- A bought ring gear has four open notches just where M2 screws clamp an output plate to it. This part carries the clamp force across a notch.
- Datum: the gear's face under the plate, z = 0, z into the gear.
- Notch: 5.8 wide, 3.4 deep, with a round end about the screw's axis. A 3.4 hole goes on from its floor, its edge broken to 3.7.
- Plate: only 0.9 thick under the screw head, so it needs support level with z = 0.
- Screw: M2, through the middle, tightened to 0.7 kN.
- It must stay put while the plate is off. Gear grease may be near.
- Four in each joint, 6,000 a year.

The thin plate needs a firm seat close round the screw, so this is a small shouldered sleeve, turned and drilled from 6061-T6 bar and faced to length.

- The head is 4.5 across and 3.4 high, level with the gear's face. It clears the notch by 0.65, so the notch's own width needn't be accurate.
- A shank 3.36 across and 2.5 long goes into the 3.4 hole. It centres the sleeve and gives the bond its surface, so the sleeve can't drop out when the plate is removed.
- The 2.2 bore passes the screw.
- The smallest bearing area is the shoulder outside the hole's broken edge: 700 / (0.785 × (4.5² - 3.7²)) = 136 MPa, about half this alloy's yield. Steel isn't needed.

CAD program (build123d, mm):

```python
"""Plate sleeve."""

from build123d import *

BOND = 0.04  # comes off every bonded seat
EDGE = 0.3  # edge breaks and lead-ins
M2_CLEAR = 2.2
M3_CLEAR = 3.4
NOTCH_DEPTH = 3.4
SLEEVE_D, SLEEVE_SHANK = 4.5, 2.5  # it fills the notch under each plate screw, and its shank is bonded into the ring gear


def half_section(*corners):
    """The outline of a turned piece from (diameter, z) corners."""
    with BuildSketch(Plane.XZ) as outline:
        with BuildLine():
            Polyline([(d / 2, z) for d, z in corners], close=True)
        make_face()
    return outline.sketch


def rims(part, *places):
    """The round edges at these (diameter, z)."""
    return [e for e in part.edges().filter_by(GeomType.CIRCLE) for d, z in places if abs(e.radius - d / 2) < 1e-4 and abs(e.arc_center.Z - z) < 1e-4]


shank, end = M3_CLEAR - BOND, NOTCH_DEPTH + SLEEVE_SHANK
with BuildPart() as sleeve:
    revolve(half_section((M2_CLEAR, 0), (SLEEVE_D, 0), (SLEEVE_D, NOTCH_DEPTH), (shank, NOTCH_DEPTH), (shank, end), (M2_CLEAR, end)), Axis.Z)
    chamfer(rims(sleeve, (M2_CLEAR, 0), (shank, end)), EDGE)

result = sleeve.part
```
